Please design the carrier that joins a wheel gearmotor to the side of a mower's plastic tub and supports the wheel's shaft. Datum: the tub's seat face and the axle, outward positive.

- Tub: bore 48.4 mm; four pilots for 4.2 mm screws on a 60 mm square; an O-ring 48 x 2 seals the face.
- Gearbox: 42 mm across, its face at -10, pilot 22 mm, four M3 threads on a 36 mm circle. Its M3 x 10 screws go in from the wet side, each with an O-ring under its head.
- Shaft: 15 mm journal. Bearing 6802 (15 x 24 x 5) and lip seal 15 x 24 x 7 go on it.
- The wheel's hub begins at +22; its mid-plane is at +44.

Worst loads are 132 N on the wheel and 15 N m of gearbox reaction. Mud, wet grass and a hose outside; dry inside. 16,000 a year.

The wheel hangs well outside the tub, so the bearing belongs as far out as the seal allows: bearing from +4 to +9, seal outside it, end of the part at +17. That leaves 5 mm to the hub.

Die-cast aluminium would do, but glass-filled nylon is lighter and doesn't corrode in wet grass. Moulding alone won't hold a bearing fit, so both seats are moulded with stock and bored in one go, to 23.98 and 24.01 mm.

The plate is 76 mm square and 3.5 mm thick, with a 12 mm rim and ribs to the hub. The wheel's moment is 132 × 44 = 5.8 N m, about 50 N a screw over the 60 mm square. The motor's reaction adds 15,000 / (4 × 42.4) = 88 N of shear. A 48 mm spigot centres it in the tub and carries the gearbox on a 3.5 mm floor. The groove round the spigot is 1.5 mm deep and squeezes the O-ring by a quarter.

CAD program (build123d, mm):

```python
"""Drive flange. From the tub's seat. Takes the 42 gearbox (pilot 22, 4 x M3 on 36), a 6802 bearing and a 15 x 24 x 7 seal."""

import math
from build123d import *

WALL = 3.0
DRAFT = 1.5
COVE = WALL / 2  # in the inside corners of walls
SIDES = (-1, 1)
LARGE, SMALL = 4.2, 2.9  # thread-forming screws
CLEAR = {LARGE: 4.6, SMALL: 3.3}


def oblong(x0, x1, y0, y1, r):
    return [(x0, y0, r), (x1, y0, r), (x1, y1, r), (x0, y1, r)]


def centred(length, width, r):
    return oblong(-length / 2, length / 2, -width / 2, width / 2, r)


def pairs(*places):
    """Each place on the left and on the right."""
    return [(x, side * y, *rest) for x, y, *rest in places for side in SIDES]


def polar(r, angle):
    return r * math.cos(math.radians(angle)), r * math.sin(math.radians(angle))


def circle_of(r, count, first=0):
    return [polar(r, first + 360 * k / count) for k in range(count)]


def slope(angle):
    return math.tan(math.radians(angle))


AXLE_BEARING_Z, AXLE_SEAL_Z, FLANGE_TOP, FLANGE_SIDE = 4, 9.5, 17, 76
BEARING_SEAT, SEAL_SEAT = 23.98, 24.01  # bored: 24 N7 for the 6802 bearing, 24 H8 for the DIN 3760 seal
SEAT_D = 48
SEAT_SCREWS = pairs((-30, 30), (30, 30))
GEARBOX_Z = -10
GEARBOX_SCREWS = circle_of(18, 4, 45)
ALONG_Y = Plane.XZ  # sketches in x and z


def outline(corners, inset=0.0, z=0.0):
    """A closed wire round corners (x, y, radius), set in by inset."""
    points = [Vector(x, y, z) for x, y, _ in corners]
    sense = math.copysign(1, sum(a.cross(b).Z for a, b in zip(points, points[1:] + points[:1])))
    turns = []
    for k, (_, _, r) in enumerate(corners):
        a, b = (points[k] - points[k - 1]).normalized(), (points[(k + 1) % len(points)] - points[k]).normalized()
        angle = math.atan2(a.cross(b).Z, a.dot(b))
        inward = Vector(-(a + b).Y, (a + b).X).normalized() * sense
        tip, way = points[k] + inward * (inset / math.cos(angle / 2)), math.copysign(1, angle) * sense
        r = max(r - way * inset, 0.3) if r else 0
        leg = r * math.tan(abs(angle) / 2)
        turns.append((tip - a * leg, tip + inward * (way * r * (1 / math.cos(angle / 2) - 1)), tip + b * leg))
    edges = []
    for (start, middle, end), (following, _, _) in zip(turns, turns[1:] + turns[:1]):
        if (end - start).length > 1e-6:
            edges.append(Edge.make_three_point_arc(start, middle, end))
        if (following - end).length > 1e-6:
            edges.append(Edge.make_line(end, following))
    return Wire(edges)


def tower(corners, *levels):
    """A solid through one outline at several levels (z, inset)."""
    return Solid.make_loft([outline(corners, inset, z) for z, inset in levels], ruled=True)


def rim_at(solid, z):
    """The edges that lie level at z."""
    return [e for e in solid.edges() if all(abs((e @ t).Z - z) < 1e-4 for t in (0, 0.5, 1))]


def notches(solid, *levels):
    """The sharp inside edges: all of them, or those that lie level at the heights given."""
    faces = {}
    for face in solid.faces():
        for edge in face.edges():
            faces.setdefault(edge, []).append(face)
    def sharp(edge):
        a, b = (face.normal_at(edge @ 0.5) for face in faces[edge])
        return a.dot(b) < 0.8 and solid.is_inside(edge @ 0.5 + (a - b) * 0.1)
    edges = [edge for z in levels for edge in rim_at(solid, z)] if levels else solid.edges()
    return [edge for edge in edges if len(faces[edge]) == 2 and sharp(edge)]


def drafted(corners, z0, z1, inset=0.0, draft=DRAFT, edge=0.0):
    """An outline at z0, drawn to z1 with draft; edge rounds its far end."""
    solid = tower(corners, (z0, inset), (z1, inset + abs(z1 - z0) * slope(draft)))
    return solid.fillet(edge, rim_at(solid, z1)) if edge else solid


def peg(d, z0, z1, at=(0, 0), draft=1.0):
    """A round boss or hole, d across at z0, that narrows toward z1."""
    place, height = Plane((at[0], at[1], z0), x_dir=(1, 0, 0), z_dir=(0, 0, z1 - z0)), abs(z1 - z0)
    return Solid.make_cone(d / 2, d / 2 - height * slope(draft), height, place) if draft else Solid.make_cylinder(d / 2, height, place)


def rod(d, z0, z1, at=(0, 0)):
    return peg(d, z0, z1, at, 0)


def rib(a, b, root, tip, thick=1.8):
    """A drafted rib from a to b that stands from z = root to z = tip, where it is that thick."""
    a, b = Vector(*a), Vector(*b)
    side = Vector(-(b - a).Y, (b - a).X).normalized() * (thick / 2)
    return drafted([(p.X, p.Y, 0) for p in (a + side, b + side, b - side, a - side)], tip, root, draft=-0.6)


def turned(*profile):
    """A profile of corners (r, z) or (r, z, radius), revolved about z."""
    return Solid.revolve(Face(ALONG_Y * outline([(*p, 0)[:3] for p in profile])), 360, Axis.Z)


def cut(*tools):
    add(list(tools), clean=False, mode=Mode.SUBTRACT)


def only(shape):
    return max(shape.solids(), key=lambda s: s.volume)


def flange_seats():
    """The straight seats of bearing and seal, and the seal's lead-in: r, z."""
    bearing, seal = BEARING_SEAT / 2, SEAL_SEAT / 2
    return [(bearing, AXLE_BEARING_Z), (bearing, AXLE_SEAL_Z - 0.5), (seal, AXLE_SEAL_Z), (seal, FLANGE_TOP - 1), (seal + 0.4, FLANGE_TOP)]


square, r, floor = centred(FLANGE_SIDE, FLANGE_SIDE, 8), SEAT_D / 2, GEARBOX_Z + 3.5
with BuildPart() as flange:
    add(drafted(square, 0, 12))
    cut(drafted(square, 12, 3.5, 2.4, edge=1.2))
    add(turned((0, 0), (r, 0), (r - 0.15, GEARBOX_Z + 0.8), (r - 0.9, GEARBOX_Z), (0, GEARBOX_Z)))
    cut(turned((0, 4), (r - 2.6, 4), (r - 2.8, floor), (0, floor)))
    add(peg(29.6, GEARBOX_Z + 1, FLANGE_TOP, draft=0.6))
    fillet(notches(only(flange.part), floor), COVE)
    cut(*(peg(5.8, floor, floor + 2, at, -1) for at in GEARBOX_SCREWS))  # flat seats for the screws' heads
    add([*(rib(polar(13, a), polar(FLANGE_SIDE / 2 - 1, a), 3, 11) for a in range(0, 360, 90)), *(rib(polar(13, a), polar(22, a), GEARBOX_Z + 1, 3, 2) for a in range(0, 360, 90))])
    cut(turned((0, GEARBOX_Z), (11.05, GEARBOX_Z), (10.9, AXLE_BEARING_Z), *flange_seats(), (0, FLANGE_TOP)), turned((r, 0), (r + 2.9, 0), (r + 2.85, 1.5, 0.8), (r + 0.03, 1.5, 0.8)))
    cut(*(rod(3.4, GEARBOX_Z, GEARBOX_Z + 4, at) for at in GEARBOX_SCREWS), *(rod(CLEAR[LARGE], 0, 4, at) for at in SEAT_SCREWS))

result = only(flange.part)
```
